Closes and stiffens the short edge of a cart's deck, 1,200 mm wide, and gives the panels below something to hang from. Dimensions are from the middle of the edge and from the deck's underside.

- Fits between two side beams with their inner faces at 583 either way. Each has a 5 mm flange, 86 down at its underside, that reaches in to 543.
- Panels start 86 below the deck, flush with the beam's outer face. Their posts, 30 deep behind 3 mm sheet, are welded under the beam.
- A bolt track ends at its middle; bolts enter through an opening 40 wide and 33 deep from the top.
- Two main beams, welded to the deck, stop 45 mm behind its outer face, their inner edges 267 either way.
- Deck load 2.1 N/mm.

All joints are welded. 100 a year.

The edge needs an upright face to hold the deck and a level one for the posts, which makes an angle. A rolled angle would still need a notch and two copes, so I laser-cut the blank from 5 mm S355 and fold it once, with a 5 mm inside radius.

The upright is 86 high. The flange is 45, enough for 3 mm of panel, 30 of post and the weld behind it. The length is 1,166, between the side beams. At each end the flange and the lowest 10 mm of the upright are cut away over 40 mm, so the beam passes over the side beam's flange.

The weakest place is the bolt opening at the middle, which leaves 53 mm of upright. The main beams hold this part up through the deck plate. Across the 534 mm between them the deck load gives 75 N m, and on the remaining 3.5 cm3 that is about 21 MPa.

The model, in build123d:

```python
"""End edge beam. x runs along it from its middle, y in from its outer face, z up from its flange's underside; the deck's underside is at z = 86."""

from build123d import *

DECK_W = 1200
OVERHANG = 12
SIDE_X = DECK_W / 2 - OVERHANG
EDGE_H, EDGE_FLANGE, EDGE_T = 86, 45, 5
TRACK = (50, 38, 5)  # the bolt track, a channel: back, legs, wall
UP = (Align.CENTER, Align.CENTER, Align.MIN)
DOWN = (Align.CENTER, Align.CENTER, Align.MAX)
CUT = Mode.SUBTRACT
BOTH = (1, -1)


def outline(*corners, plane=Plane.XY):
    """A sketch through corners (u, v) or (u, v, radius)."""
    with BuildSketch() as sketch:
        Polygon(*[c[:2] for c in corners], align=None)
        for corner in corners:
            if len(corner) == 3:
                fillet(sketch.vertices().sort_by_distance((*corner[:2], 0))[0], corner[2])
    face = sketch.face()
    return plane * (face if face.normal_at().Z > 0 else -face)


def angle(u, v, wall, radius=0, plane=Plane.XY):
    """A rolled angle, or with a radius a bent one, with its heel at the origin."""
    heel, root = ((0, 0, radius + wall), (wall, wall, radius)) if radius else ((0, 0), (wall, wall))
    return outline(heel, (u, 0), (u, wall), root, (wall, v), (0, v), plane=plane)


def edge_beam(length):
    """Folded angle along x, with a notch where the bolt track opens."""
    with BuildPart() as part:
        extrude(angle(EDGE_FLANGE, EDGE_H, EDGE_T, EDGE_T, Plane.YZ), amount=length / 2, both=True)
        with Locations((0, 0, EDGE_H)):
            Box(TRACK[0] - 2 * TRACK[2], 2 * EDGE_T, TRACK[1] - TRACK[2], align=DOWN, mode=CUT)
    return part.part


web, flange = SIDE_X - EDGE_T, SIDE_X - EDGE_FLANGE
with BuildPart() as part:
    add(edge_beam(2 * web))
    with Locations(*[(side * (web + flange) / 2, 0, 0) for side in BOTH]):  # coped round the side beam's flange
        Box(web - flange, 2 * EDGE_FLANGE, 2 * EDGE_T, align=UP, mode=CUT)

result = part.part
```
